Cross member at the front of a tractor-mounted implement. Through it the tractor's two lower links lift the whole machine, 2,000 kg.

- It joins two lengthwise sills, 100 mm high, whose inner faces are 1,050 mm apart; all share one centre height
- Plates for each link pin are welded round it, centred 445 mm left and right of the middle; the pins lie 290 mm ahead of its axis, at the same height
- Two struts stand on its top face, 330 mm left and right; their feet are 60 mm wide from front to rear
- Each pin: 9.8 kN vertical and 20 kN lengthwise, doubled for jolts
- Outdoors, with welds that see many load cycles
- 20 a year

The pins sit ahead of the member, so each lift twists it: 19.6 kN × 0.29 m = 5.7 kNm with jolts. An open section would wind up under that. A square tube resists twist and also gives flat faces for plates and struts.

I take 100 × 100 × 8 mm in S355. The height matches the sills. As drawn, with 16 mm corners, the top has a flat of 68 mm, enough for a 60 mm strut foot. EN 10219 allows corners of up to 24 mm at this wall, which leaves 52 mm: the foot then overhangs the flat by 4 mm at front and rear, over a gap of 0.3 mm that the weld fills.

The twist makes 42 MPa of shear. Both loads together, 45 kN at 80 mm from the sill, bend it by 3.6 kNm, or about 60 MPa at the worst corner. Combined, that is under 100 MPa at the corner; the direct shear of the two loads adds a net 11 MPa to the twist there, which makes it about 110 MPa. The top and bottom walls see more: between plate and sill, the 40 kN lengthwise shears them by another 31 MPa. In one of them this adds to the twist, and with the bending there it makes about 130 MPa, the highest in the tube. The steel could take far more, but welds tire long before it yields, and this is why the wall is heavy.

Sawn square to 1,050 mm, it needs only an 8 mm drain hole in the middle of its underside.

CAD program (FreeCAD, mm):

```python
"""Hitch tube. ."""

import FreeCAD as App
import Part
from FreeCAD import Vector

TUBE = 100
FRAME_Y = 575
HITCH_WALL = 8
CROSS_L = 2 * FRAME_Y - TUBE
Z = Vector(0, 0, 1)


def rounded_bar(width, height, radius, length):
    """A bar along Y, centred on the origin, with its long edges rounded."""
    bar = Part.makeBox(width, length, height, Vector(-width / 2, -length / 2, -height / 2))
    long_edges = [e for e in bar.Edges if abs(e.CenterOfMass.y) < 0.001]
    return bar.makeFillet(radius, long_edges)


def hollow(width, height, wall, length):
    """A cold-formed hollow section to EN 10219."""
    outer = rounded_bar(width, height, 2 * wall, length)
    inner = rounded_bar(width - 2 * wall, height - 2 * wall, wall, length)
    return outer.cut(inner)


part = hollow(TUBE, TUBE, HITCH_WALL, CROSS_L)
part = part.cut(Part.makeCylinder(8 / 2, HITCH_WALL, Vector(0, 0, -TUBE / 2), Z))

result = part.removeSplitter()
Part.show(result)
```
